The housing of a self-sealing helium port, 6,000 a year. Distances run outward from its rear face.

- Rear: it screws onto a 7/8-20 UNEF spigot, threaded from 3.15 to 9.5 mm, at 60 N m. A 19.5 x 2 mm O-ring sits on the spigot before the thread, on a 19.5 mm neck.
- Front: the end face is at 38 mm. A line's 1-20 UNEF nut is tightened there to 47 N m, while a spanner holds this part. A panel's jam nut must be able to run right up to the spanner faces.
- The line's sleeve seals in a loose rubber gasket, 22 x 17 x 1.5 mm, and lands at 35.6 mm. The throat is 15 mm.
- Inside: a guide of 20.85 mm diameter is pressed in from 10 to 14 mm. A valve's 17.6 mm steel edge lands on a 45° seat at 31.2 mm, and slides back 4.2 mm to open.
- Passage: 78.5 mm², that of a 10 mm bore. Pressure: 28 bar.

Threads, bores and a seat on one axis call for turning, and a spanner grip calls for hexagon bar: 28 mm, in free-cutting steel, zinc plated. Nothing is welded to it.

The seat widens from the 15 mm throat at 32.5 mm, which brings it to 17.6 mm at the valve's edge. Behind it the chamber is 20.3 mm, leaving π/4 × (20.3² − 17.6²) = 80 mm² round the open valve. Chamber and seat are cut in one chucking, so the valve meets its seat squarely. The guide's 20.8 mm bore holds it by 0.05 mm, and the step to the chamber stops it.

At the rear, a 22.7 mm bore squeezes the O-ring by a fifth. At the front, a 20 mm lip keeps the gasket in.

An undercut of 23.7 mm lets the jam nut reach the hexagon. The wall there is only 1.45 mm. The line's nut clamps the nose against itself, so this wall mainly carries torque: 47,000 N mm / 1,060 mm³ = 44 MPa in shear, which the bar carries easily.

The model, in CadQuery:

```python
"""Coupling body."""

from math import cos, radians
import cadquery as cq

NOSE_THREAD = 25.4
UNDERCUT_D, UNDERCUT_L = 23.7, 2.65  # lets the jam nut of a panel run up to the hexagon
BODY_L, COLLAR_D, COLLAR_L = 38, 26.5, 6.5
HEX_AF, HEX_L, HEX_CHAMFER = 28, 5, 0.6
EDGE, THREAD_CHAMFER = 0.3, 0.8
REAR_THREAD, REAR_THREAD_END = 22.225, 10  # 7/8-20 UNEF, tightened to 60 N m, above the 47 N m of a hose's nut
GLAND_D, GLAND_L, GLAND_MOUTH, GLAND_LEAD = 22.7, 3.15, 23.7, 0.8  # squeezes the O-ring by a fifth
RETAINER_BORE = 20.8  # its step to the chamber stops the retainer
CHAMBER_D, THROAT_D, SEAT_Z = 20.3, 15, 32.5  # a 45 degree seat ends at the throat
GASKET_D = 22
LIP_D, LIP_L, RECESS_L = 20, 0.8, 1.6  # keep the gasket in
HEX_TOP = COLLAR_L + HEX_L
THREAD_Z = HEX_TOP + UNDERCUT_L
HEX_CORNERS = HEX_AF / cos(radians(30))
SEAT_FOOT_Z = SEAT_Z - (CHAMBER_D - THROAT_D) / 2
GASKET_Z = BODY_L - LIP_L - RECESS_L
LEG_H = 4
RETAINER_Z = REAR_THREAD_END
SPRING_Z = RETAINER_Z + LEG_H


def half_section(*points):
    """The face to revolve about Z, from (diameter, z) corners."""
    return cq.Workplane("XZ").polyline([(d / 2, z) for d, z in points]).close()


lip_z = BODY_L - LIP_L
corners = half_section((0, COLLAR_L), (HEX_AF, COLLAR_L), (HEX_CORNERS, COLLAR_L + HEX_CHAMFER),
                       (HEX_CORNERS, HEX_TOP - HEX_CHAMFER), (HEX_AF, HEX_TOP), (0, HEX_TOP))
undercut = half_section((NOSE_THREAD, HEX_TOP), (UNDERCUT_D, HEX_TOP), (UNDERCUT_D, THREAD_Z), (NOSE_THREAD, THREAD_Z))
chamber = half_section((0, 0), (GLAND_MOUTH, 0), (GLAND_D, GLAND_LEAD), (GLAND_D, GLAND_L), (REAR_THREAD, GLAND_L),
                       (REAR_THREAD, REAR_THREAD_END), (RETAINER_BORE, REAR_THREAD_END), (RETAINER_BORE, SPRING_Z),
                       (CHAMBER_D, SPRING_Z), (CHAMBER_D, SEAT_FOOT_Z), (THROAT_D, SEAT_Z), (0, SEAT_Z))
mouth = half_section((0, SEAT_Z), (THROAT_D, SEAT_Z), (THROAT_D, GASKET_Z), (GASKET_D, GASKET_Z), (GASKET_D, lip_z),
                     (LIP_D, lip_z), (LIP_D, BODY_L), (0, BODY_L))

body = (
    cq.Workplane("XY", origin=(0, 0, COLLAR_L))
    .polygon(6, HEX_CORNERS)
    .extrude(HEX_L)
    .intersect(corners.revolve())
    .union(cq.Workplane("XY").circle(COLLAR_D / 2).extrude(COLLAR_L))
    .union(cq.Workplane("XY").circle(NOSE_THREAD / 2).extrude(BODY_L))
)
body = body.edges("<Z").chamfer(EDGE)
body = body.edges(">Z").chamfer(THREAD_CHAMFER)
body = body.cut(undercut.revolve()).cut(chamber.revolve()).cut(mouth.revolve())

result = body
```
